- Job: the removable weather cover over a spray drone's electronics.
- Datum: frame centre, at the seam with the lower shell; z up, nose toward -y.
- The lower shell's outline is about 360 x 277 mm, with flats 161 mm from the centre on the four diagonals. Its lip stands 3 mm above the seam, 1 mm thick, with its outer face 1.2 mm inside the skin.
- Four rubber arm collars with 44 mm necks pass through those flats, centred on the seam.
- Hollow posts of the lower shell end at z = 14 mm, at x = ±34, y = ±152 mm. Each passes an M3 screw from below.
- The frame and its screw heads below reach z = 30 mm.
- Sun, rain and farm chemicals; taken off for service.
- 2,000 a year.

The cover carries no flight load, so weather and repeated opening decide it. ASA stands years of sun without paint, and 2,000 a year pays for an injection mould.

The wall is 2.2 mm, with 2.5° of draft on the sides. At the seam a rebate 3.2 mm high leaves a 1 mm outer skin. It overlaps the lower shell's lip with 0.2 mm of play, so water has to turn upward to get in. Each diagonal flat has the upper half of a 44 mm hole, which closes on the arm collar.

Four posts, 8 mm across at their ends, reach down to z = 14 mm. Their 4 mm bores take melted-in M3 inserts, because threads cut in ASA would wear with each opening. The roof has lengthwise creases and peaks 75 mm above the seam. A blend of about 5 mm joins it to the sides.

The part in build123d (millimetres):

```python
"""Canopy."""

import functools
import math
from build123d import *

ARM_ANGLES = (-45, 45, 135, 225)
SHELL_PLAN = ((0, -187, 30), (42, -173, 100), (92, -136, 60), (139, -89, 14), (129, 0, 400), (137, 91, 14), (92, 136, 60), (48, 168, 80), (0, 177, 100))  # x, y, corner radius
SHELL_FLAT = 228 / math.sqrt(2)  # the flats where the arms leave
SHELL_WALL = 2.2
SHELL_DRAFT = 2.5
LIP_T, LIP_H, LIP_PLAY = 1, 3, 0.2
ROOF = (  # y, ridge z, then x and z of the crease, of the step's top and of its foot, and z at the eaves
    (-195, 14, 100, 5, 142, 0, 147, -2, -3),
    (-160, 34, 96, 24, 141, 18, 146, 16, 15),
    (-125, 49, 89, 40, 139, 31, 144, 28, 27),
    (-90, 62, 82, 52, 135, 35, 140, 31, 29),
    (-45, 71, 74, 62, 127, 38, 131, 33, 29),
    (0, 75, 67, 66, 117, 43, 122, 36, 30),
    (45, 75, 61, 66, 108, 47, 114, 38, 30),
    (90, 68, 56, 60, 100, 47, 107, 38, 29),
    (135, 53, 50, 47, 93, 38, 100, 32, 23),
    (185, 26, 45, 22, 86, 15, 93, 11, 3))
EAVES_X, EAVES_BLEND, EAVES_STATIONS = 160, 5, 64
POSTS = [(x, y) for x in (-34, 34) for y in (-152, 152)]  # canopy screws
POST_TOP = 14
BOSS_D = 8
COLLAR_NECK = 44
UP = (0, 0, 1)
CUT = Mode.SUBTRACT


def tan(a):
    return math.tan(math.radians(a))


def rod(d, a, b, d2=None):
    """A round bar from a to b; a cone if it ends at d2."""
    way = Vector(b) - Vector(a)
    foot = Plane(a, z_dir=way)
    return Solid.make_cone(d / 2, d2 / 2, way.length, foot) if d2 not in (None, d) else Solid.make_cylinder(d / 2, way.length, foot)


def boss(d, x, y, z0, z1, draft=0):
    """An upright pin, d across at z0, that narrows toward z1 by the draft."""
    return rod(d, (x, y, z0), (x, y, z1), d - 2 * abs(z1 - z0) * tan(draft))


def slab(x0, x1, y0, y1, z0, z1):
    return Solid.make_box(x1 - x0, y1 - y0, z1 - z0, Plane((x0, y0, z0)))


def rounded(corners, inset=0, z=0):
    """The outline through (x, y, radius), anticlockwise, moved in by inset."""
    edges, ends = [], []
    for a, b, c in zip(corners[-1:] + corners, corners, corners[1:] + corners[:1]):
        u, v = Vector(b[0] - a[0], b[1] - a[1]).normalized(), Vector(c[0] - b[0], c[1] - b[1]).normalized()
        turn = math.atan2(u.cross(v).Z, u.dot(v))
        inward = Vector(-u.Y - v.Y, u.X + v.X).normalized()
        point = Vector(b[0], b[1], z) + inward * (inset / math.cos(turn / 2))
        r = max(b[2] - inset * math.copysign(1, turn), 0.3) if b[2] else 0
        reach = r * math.tan(abs(turn) / 2)
        ends.append((point - u * reach, point + inward * math.copysign(r / math.cos(turn / 2) - r, turn), point + v * reach))
    for (start, middle, end), following in zip(ends, ends[1:] + ends[:1]):
        if (end - start).length > 1e-6:
            edges.append(Edge.make_three_point_arc(start, middle, end))
        edges.append(Edge.make_line(end, following[0]))
    return Wire(edges)


def drafted(corners, z0, z1, draft=0, inset=0):
    """A prism on a rounded outline that narrows from z0 toward z1 by the draft."""
    if not draft:
        return Solid.extrude(Face(rounded(corners, inset, z0)), (0, 0, z1 - z0))
    return Solid.make_loft([rounded(corners, inset, z0), rounded(corners, inset + abs(z1 - z0) * tan(draft), z1)], ruled=True)


SHELL_OUTLINE = [*SHELL_PLAN, *((-x, y, r) for x, y, r in SHELL_PLAN[-2:0:-1])]


def eaves_blend(roof, inset):
    """What the blend between roof and wall takes off the canopy's +x half."""
    def on_roof(p):
        return max((q for q, _ in roof.find_intersection_points(Axis(p, UP))), key=lambda q: q.Z)

    rim, reach, profiles = rounded(SHELL_OUTLINE, inset), EAVES_BLEND - inset / 2, []
    for k in range(EAVES_STATIONS + 1):
        along = 0.52 * k / EAVES_STATIONS  # from just before the nose to just past the tail
        inward = Vector(UP).cross(rim % along)
        corner = on_roof(rim @ along + inward * on_roof(rim @ along).Z * tan(SHELL_DRAFT))
        low, top = corner - Vector(0, 0, reach) - inward * 0.6, on_roof(corner + inward * reach) + (0, 0, 0.4)
        arc = Edge.make_three_point_arc(low, corner + (inward - Vector(UP)) * 0.22 * reach, top)
        profiles.append(Wire([arc, *Wire.make_polygon([top, corner + (0, 0, 12), corner - inward * 5, low], close=False).edges()]))
    return Solid.make_loft(profiles) & slab(0, 200, -200, 200, 0, 90)


@functools.cache
def canopy_body(inset):
    """The canopy as a solid, so far inside its skin."""
    sections = []
    for k, (y, ridge, *rest) in enumerate(ROOF):
        before, after = ROOF[max(k - 1, 0)], ROOF[min(k + 1, len(ROOF) - 1)]
        drop = inset * math.hypot(1, (after[1] - before[1]) / (after[0] - before[0]))
        side = [(rest[0], rest[1] - drop), (rest[2] - inset / 2, rest[3] - drop * 0.9), (rest[4] - inset / 2, rest[5] - drop * 1.05), (EAVES_X, rest[6] - drop)]
        points = [(0, ridge - drop), *side, (EAVES_X, -30), (-EAVES_X, -30), *((-x, z) for x, z in side[::-1])]
        sections.append(Wire.make_polygon([(x, y, z) for x, z in points]))
    roof = Solid.make_loft(sections)
    blend = eaves_blend(roof, inset)
    return (roof & drafted(SHELL_OUTLINE, 0, 90, SHELL_DRAFT, inset)) - (blend + blend.mirror(Plane.YZ))


def arm_openings():
    return [Rot(0, 0, a) * rod(COLLAR_NECK, (SHELL_FLAT - 10, 0, 0), (SHELL_FLAT + 5, 0, 0)) for a in ARM_ANGLES]


with BuildPart() as room:
    add(canopy_body(SHELL_WALL))
    add([boss(BOSS_D, x, y, POST_TOP, 60, -0.7) for x, y in POSTS], mode=CUT)
    add([boss(4, x, y, POST_TOP, 30 if y < 0 else 37, 0.25) for x, y in POSTS])  # seats of the M3 inserts
with BuildPart() as canopy:
    add(canopy_body(0))
    add(room.part, mode=CUT)
    add(drafted(SHELL_OUTLINE, 0, LIP_H + LIP_PLAY, SHELL_DRAFT, SHELL_WALL - LIP_T - LIP_PLAY), mode=CUT)
    add(arm_openings(), mode=CUT)

result = canopy.part
```
